A model rover's camera head nods on a short mast made of two parallel uprights. Design the upright. The datum is the top of the mast's foot, on the mast's centre line.

- The foot is two stacked 2 mm plates that turn on the deck. Each upright has two slots through both plates, 2.51 mm long, centred 4.2 mm either side of the centre line. Nothing may drag on the deck.
- A 2.5 mm wooden dowel crosses both uprights 16.5 mm up. The head turns on it, so the uprights must keep it from turning.
- The head's flat underside is 7.5 mm above the dowel's centre. The uprights must stop it between 20° and 25° of nod, both ways.
- The head weighs under 5 g and is set by fingertip.
- It should look slender.
- 40,000 a year, fitted without glue.

One flat plate can be the post, the lock for the dowel and the stop for the head. It is 2 mm plywood, cut by laser.

Two tenons, 2.6 mm wide, go down through the foot. They are 3.8 mm long, 0.2 short of the two plates, so they never touch the deck.

The dowel's hole is round, but with four flats 2.3 mm apart. These bite into the 2.5 mm dowel and hold it still, so all turning happens in the head.

The top sets the nod. Its corners are 6.2 mm out and 5.5 above the dowel's centre, so the head's underside meets them at about 23° either way. Below that the plate narrows to 6.8 mm, which looks slender and is ample for a 5 g head. It widens again to 12.4 mm at the foot, over the tenons.

CAD program (CadQuery, mm):

```python
"""Mast upright."""

import cadquery as cq

PLY = 2.0  # measured for each batch of sheet; every slot follows it
CORNER_GRIP = 0.2  # a flat tab in a round hole, or a dowel between flats: they bed in along four lines, by twice the laser's stray
LEAD = 0.3  # chamfer on the tip of a tenon
PUSH_GRIP = 0.02  # the round part of the dowel's hole is this much tight; the flats do the holding
DOWEL_D = 2.5
SHEET = cq.Plane(origin=(0, 0, -PLY / 2))  # every plate lies evenly about its own middle plane
SIDES = (-1, 1)  # either side of the centre line
FLOAT = 0.2  # the tenons stop this far above the deck
DECK_TOP = 66
NECK_Z = 86.5
MAST_FOOT = DECK_TOP + 2 * PLY
MAST_TENON_X, MAST_TENON = 4.2, 2.6
UPRIGHT_OUTLINE = [(6.2, 0), (4, 4.2, 3), (3.4, 13), (4.4, 15, 2), (4.5, 18, 2), (6.2, 20, 1), (6.2, 22)]  # its top corners stop the head


def outline(points):
    """A polygon; a third number rounds that corner."""
    plate = cq.Workplane(SHEET).polyline([p[:2] for p in points]).close().extrude(PLY)
    for x, y, radius in (p for p in points if len(p) == 3):
        plate = plate.edges("|Z").edges(cq.selectors.NearestToPointSelector((x, y, 0))).fillet(radius)
    return plate


def left_and_right(half):
    """An outline that is symmetric about the sketch's y axis."""
    return half + [(-p[0], *p[1:]) for p in reversed(half) if p[0]]


def socket(x, y):
    """A round hole whose four narrow flats keep the dowel of a posed joint from turning."""
    flats = cq.Workplane(SHEET).rect(DOWEL_D - CORNER_GRIP, DOWEL_D - CORNER_GRIP).extrude(PLY)
    return cq.Workplane(SHEET).circle((DOWEL_D - PUSH_GRIP) / 2).extrude(PLY).intersect(flats).translate((x, y, 0))


def tenon(x, y, width, length=PLY):
    """A tenon with a chamfered tip, hanging from the edge at x, y."""
    half = [(width / 2, LEAD), (width / 2, LEAD - length), (width / 2 - LEAD, -length)]
    return outline(left_and_right(half)).translate((x, y, 0))


piece = outline(left_and_right(UPRIGHT_OUTLINE))
for end in SIDES:
    piece = piece.union(tenon(end * MAST_TENON_X, 0, MAST_TENON, 2 * PLY - FLOAT))
piece = piece.cut(socket(0, NECK_Z - MAST_FOOT))

result = piece
```
